- The hinge pin of a drone's landing leg, which swings through 65° on every take-off and landing.
- It sits in two aluminium cheeks, each 3 mm thick with a reamed 8 mm hole. Their inner faces are 25 mm apart.
- The leg turns on two plastic bushes with a bore of 8.04 mm. Each is 10 mm long and starts 0.1 mm inside its cheek.
- A landing puts up to 1.2 kN on one cheek. It acts at the middle of the bush, 6.6 mm from the middle of the cheek.
- A bought spring post with an M4 stud, 6 mm long, stands on one end over a 1 mm washer.
- The pin must come out with both cheeks in place. Outdoor use.
- 50 a year.

The pin has to fill 25 + 2 × 3 = 31 mm, so I make it that long, flush with the cheeks' outer faces. It can then be pushed out sideways, and the washers under the post and under a screw at the other end hold it.

The spring post needs an M4 thread at one end. I tap both ends alike, 10 mm deep, so the pin goes in either way round.

The threads reach under the bushes, so the section there is a tube of 8 over 4 mm: 47 mm³. The landing gives 1,200 N × 6.6 mm = 7.9 N m, or 169 MPa. 7075 yields near 500, so the pin needs no steel for strength. Left bare, it would pit outdoors and wear in the bushes, so it is hard anodised. The middle 8 mm stays solid.

It is turned to 7.96 mm in one chucking. Then it is faced to length and tapped. With its threads plugged, it is hard anodised 0.02 mm thick. Half of that layer grows outward, so the pin ends at 7.98 mm, which slides into the reamed holes and leaves 0.06 mm in the bushes. The ends have a 0.3 mm chamfer to start it through the bushes.

The model, in build123d:

```python
"""Leg pivot."""

from build123d import *

UP = (0, 0, 1)
DOWN = (0, 0, -1)
STANDING = (Align.CENTER, Align.CENTER, Align.MIN)
PITCH = {2.5: 0.45, 3: 0.5, 4: 0.7, 5: 0.8, 6: 1}  # ISO 261 coarse
LEAD_IN = 0.5
POST_THREAD = 10
LEG_GAP = 25
CHEEK_T = 3
PIVOT_D, PIVOT_L = 8, LEG_GAP + 2 * CHEEK_T


def facing(points, way):
    return [Location(Plane(p, z_dir=way)) for p in points]


def drill(points, way, d, depth):
    with Locations(*facing(points, way)):
        Cylinder(d / 2, depth, align=STANDING, mode=Mode.SUBTRACT)


def tap_blind(points, way, m, depth):
    drill(points, way, m, depth)
    drill(points, way, m - PITCH[m], depth + 2 * PITCH[m])


def stepped(outside, inside=(), lead_in=LEAD_IN):
    """Half section of a turned piece from steps (diameter, from, to), rising along z, with broken edges."""
    wall = [(d / 2, z) for d, *ends in outside for z in ends]
    bore = [(d / 2, z) for d, *ends in inside for z in ends] or [(0, wall[0][1]), (0, wall[-1][1])]
    points = wall + bore[::-1]
    turns = zip(points[-1:] + points, points, points[1:] + points[:1])
    edges = [b for a, b, c in turns if b[0] and (b[0] - a[0]) * (c[1] - b[1]) > (b[1] - a[1]) * (c[0] - b[0])]
    with BuildSketch() as face:
        Polygon(*points, align=None)
        for r, z in edges:
            chamfer(face.vertices().sort_by_distance((r, z, 0))[0], lead_in)
    return Plane.XZ * face.sketch


d = PIVOT_D - 0.02
length = PIVOT_L

with BuildPart() as piece:
    revolve(stepped([(d, 0, length)], lead_in=0.3), Axis.Z)
    tap_blind([(0, 0, 0)], UP, 4, POST_THREAD)
    tap_blind([(0, 0, length)], DOWN, 4, POST_THREAD)

result = piece.part
```
